A large robot arm stands on a low pedestal, made of a floor plate, a top plate and the column between them. Fifty are needed a year.

- The plates' facing sides are 273 mm apart and parallel.
- The floor plate has a central opening of 540 mm. Its nearest anchors and levelling screws stand 472 mm from the centre and need room for a spanner.
- The top plate is 860 mm across.
- A loop of cable hangs inside, so the middle must stay open.
- The robot weighs down with 20 kN. In a hard stop it tips with 30 kNm and twists with 7.8 kNm.
- Under that moment the top may tilt by no more than 0.1 mrad.
- The pedestal stands indoors on concrete and is painted after it is joined.

Stiffness decides here, not strength. A round tube resists tipping equally in every direction and leaves the middle free for the cable, so I use S235 pipe, 610 mm outside with a 10 mm wall.

Its 590 mm bore clears the 540 mm opening, and its outer face stays 167 mm inside the nearest anchor centres. Bending stress is 30 kNm / (π × 300² × 10 mm³) = 11 MPa. The tilt is 30e6 × 273 / (210,000 × 8.5e8) = 0.05 mrad, half of what is allowed.

The pipe is sawn square to 273 mm and welded to both plates. S235 welds without preheating at this wall. It has no holes or machined faces, since the top plate can be faced after welding.

The model, in build123d:

```python
"""Pedestal column."""

import math
from build123d import *

CUT = Mode.SUBTRACT
CENTRE = [(0, 0)]
PEDESTAL_HEIGHT = 330
FLOOR_PLATE, TOP_PLATE, COLUMN = (900, 25), (860, 32), (610, 10)  # across, thickness
COLUMN_HEIGHT = PEDESTAL_HEIGHT - FLOOR_PLATE[1] - TOP_PLATE[1]


def annulus(d, inner=0, points=CENTRE):
    with BuildSketch() as s:
        with Locations(*points):
            Circle(d / 2)
            if inner:
                Circle(inner / 2, mode=CUT)
    return s.sketch


def pad(sketch, plane, z0, z1, mode=Mode.ADD, taper=0):
    extrude(plane.offset(z0) * sketch, abs(z1 - z0), dir=plane.z_dir * math.copysign(1, z1 - z0), taper=taper, mode=mode)


def plate(outline, thickness, *holes):
    """Flat sheet on z = 0; holes are pairs of diameter and points."""
    with BuildPart() as p:
        pad(outline, Plane.XY, 0, thickness)
        for d, points in holes:
            pad(annulus(d, 0, points), Plane.XY, 0, thickness, CUT)
    return p.part


def tube(d, wall, length):
    return plate(annulus(d, d - 2 * wall), length)


result = tube(*COLUMN, COLUMN_HEIGHT)
```
